Sausage nozzles for our stuffer need an end piece that clamps to the machine. Design the one for the 38 mm nozzle, a stainless 304 tube with a 1 mm wall, which is welded on.

Datum is the face that meets the gasket. Behind it come a silicone gasket, 50 mm inside, 57 outside and 2 thick, squeezed to 1.7, and then the machine's outlet with a 50 mm bore. The piece must hold the gasket while the operator fits it, and centre itself in the outlet.

A hand nut pulls it home. The nut's lip is 3 mm thick with a 49 mm hole, and behind it is an M60 x 2 thread; it slides on over the tube.

Meat passes at up to 1.8 bar and mustn't meet a step on its way into the tube. The piece is taken off and washed every day. 2,000 a year.

A nose, a flange and a cone in one turned piece do all of this. The nose is 49.8 mm across and 5 mm long. The gasket sits on it, and with the gasket squeezed it still enters the outlet by 3.3 mm, which centres the nozzle. Its tip is tapered to find the bore.

The flange is 57 mm across, like the gasket, and 2 mm thick. The nut's lip overlaps it by 4 mm all round. At 1.8 bar the pressure on its whole area is only 0.18 x 2,550 = 460 N. In front of the flange a 48 mm neck passes through the nut's hole, and a cone then runs down to 38 mm.

Inside, the bore narrows steadily from 48 mm at the nose to 36 mm, the tube's own bore. The one step left is the nose's thin edge, 1 mm in from the outlet's bore. The end has the tube's 1 mm wall, for an even butt weld. It is turned from 304 hollow bar in two set-ups, and polished after welding.

The part in FreeCAD (millimetres):

```python
"""Nozzle flange."""

import FreeCAD as App
import Part
from FreeCAD import Vector

NUT_LIP = 3
NOZZLE_D = 38
NOZZLE_T = 1
CONE_D = 48
CONE_L = 10
FLANGE_D = 57
FLANGE_T = 2
NOSE_D, NOSE_L, NOSE_BORE = 49.8, 5, 48  # the flange's nose carries the gasket and enters the outlet


def turned(*outline):
    """A solid of revolution about z from (diameter, z) corners."""
    points = [Vector(d / 2, 0, z) for d, z in outline]
    profile = Part.Face(Part.makePolygon(points + points[:1]))
    return profile.revolve(Vector(0, 0, 0), Vector(0, 0, 1), 360)


result = turned(
    (NOSE_BORE, -NOSE_L),
    (NOSE_D - 0.6, -NOSE_L),
    (NOSE_D, 1 - NOSE_L),
    (NOSE_D, 0),
    (FLANGE_D, 0),
    (FLANGE_D, FLANGE_T),
    (CONE_D, FLANGE_T),
    (CONE_D, FLANGE_T + NUT_LIP - 1),
    (NOZZLE_D, CONE_L),
    (NOZZLE_D - 2 * NOZZLE_T, CONE_L),
    (CONE_D - 4, FLANGE_T),
)
Part.show(result)
```
